The elbow bracket of a robot's levelling gear bends out of its plane, and I want it stiffer. It is a steel plate 15 mm thick, welded to a hub of 76 mm diameter that stands 28.5 mm proud of the plate on the side in question.

A rod pulls with up to 10 kN at a pin 221 mm from the hub's axis, on that same side, 23 mm from the plate's middle. As the arms move, its pull lies at anything from 38 to 90 degrees to the line from hub to pin. Along the line from hub to pin the plate is about 66 mm wide at mid-length. The rod's eye, 42 mm in diameter, swings round the pin and needs its room. All parts are welded, then painted. One per robot, 150 a year.

The rod pulls beside the plate, with a moment of 10 kN x 23 mm = 230 N m. When it pulls square to the line from hub to pin, all of that twists the plate. At 38 degrees to the line, 230 x cos 38° = 181 N m bends it across its thin way. Steel standing on edge resists that far better than a thicker plate would.

The rib is 8 mm S235, laser-cut and welded along the line from hub to pin. It starts at the hub's surface, 38 mm from the axis, and is 30 mm high there, so the weld uses the hub's whole side. Halfway along it is still 20 mm high. Plate and rib together are there about 3.6 times as stiff in bending as the plate alone, and the rib's edge sees about 69 MPa.

Against the twist the rib adds little. With the full pull square to the line, the plate still turns by up to about half a degree between hub and pin, which shifts the rod by 0.2 mm. If that is too much, the plate itself must be thicker: 20 mm about halves it. The extra 5 mm must go on the side away from the rod, which needs its room; the moment then grows to 10 kN x 25.5 mm = 255 N m.

It tapers to 10 mm and ends 165 mm from the axis, which leaves 35 mm to the rod's eye. The tip's corner is rounded to 4 mm.

The part in CadQuery (millimetres):

```python
"""Bracket rib."""

import cadquery as cq

HUB_D = 76
RIB = (165, 30, 10, 8)

length, root, tip, t = RIB

result = (
    cq.Workplane("XY")
    .polyline([(HUB_D / 2, 0), (length, 0), (length, tip), (HUB_D / 2, root)])
    .close()
    .extrude(t)
    .edges(cq.selectors.NearestToPointSelector((length, tip, t / 2)))
    .fillet(4)
)
```
